The ankle of our exoskeleton is a coil of spring wire. Its lower leg has to be fixed to the foot plate, and this bracket does that.

Heights are from the floor, sideways distances from the outer face of the plate's upright tab.

- Tab: 3 mm aluminium, flat from 9 to 50 mm up, with 5.5 mm holes at 20 and 32 mm.
- Wire: 7 mm, upright, its axis 6.5 mm outside the tab and in line with those holes. It ends 41 mm up and has a 3 mm cross hole, square to the tab, at 54 mm.
- The coil's turns come down to 83 mm.

Lifted toes bend the joint with 16 N m fore and aft. The rare worst case is 35 N m. The load reverses at every step, and nothing may rattle. A foot must come off for service with hand tools. 20 a year, the same piece left and right.

A block of 7075, 18 x 24 x 60 mm, stands from 12 to 72 mm up and stays 11 mm below the coil. The wire goes 31 mm into a 7.1 mm hole from the top. At 35 N m that depth puts about 1.7 kN on each end of the hole, and 8 mm of metal stands in front of and behind it.

A 3 mm spring pin through the wire's cross hole keeps it from pulling out or turning. It cannot remove the 0.1 mm of play, so an M4 set screw, 11 mm higher, presses the wire against the hole.

Two M5 screws come from inside the tab into threads in the block, below the wire's hole. They are only 12 mm apart, so 35 N m asks 2.9 kN of each. Friction should about hold the everyday 16 N m. In the worst case the screws bear on the tab's holes, and that is the joint I would test first.

It is milled in two set-ups. The wire's hole, its pin hole and the set screw's thread are drilled in a jig.

CAD program (CadQuery, mm):

```python
"""Heel bracket. Lies on the sole's outer tab at x = 0, and holds the coil's lower leg."""

import cadquery as cq

WIRE_D = 7
COIL_PIN_D = 3
HEEL_BRACKET, HEEL_BRACKET_Z, HEEL_WIRE_X = (18, 24, 60), 12, 6.5
HEEL_SCREWS, HEEL_PIN, HEEL_SET_SCREW, HEEL_BORE_L = (20, 32), 54, 65, 32  # heights above the floor; the last is the depth of the wire's hole from the top

bracket = (
    cq.Workplane("XY", origin=(0, 0, HEEL_BRACKET_Z))
    .box(*HEEL_BRACKET, centered=(False, True, False))
    .edges("|X")
    .fillet(6)
    .faces(">Z")
    .workplane(origin=(HEEL_WIRE_X, 0, 0))
    .hole(WIRE_D + 0.1, HEEL_BORE_L)
    .faces("<X")
    .workplane(origin=(0, 0, 0))
    .pushPoints([(0, z) for z in HEEL_SCREWS])
    .hole(5)
    .faces("<X")
    .workplane(origin=(0, 0, HEEL_PIN))
    .hole(COIL_PIN_D)
)

set_screw = (
    cq.Workplane("YZ", origin=(HEEL_WIRE_X, 0, HEEL_SET_SCREW))
    .circle(4 / 2)
    .extrude(HEEL_BRACKET[0])
)

result = bracket.cut(set_screw)
```
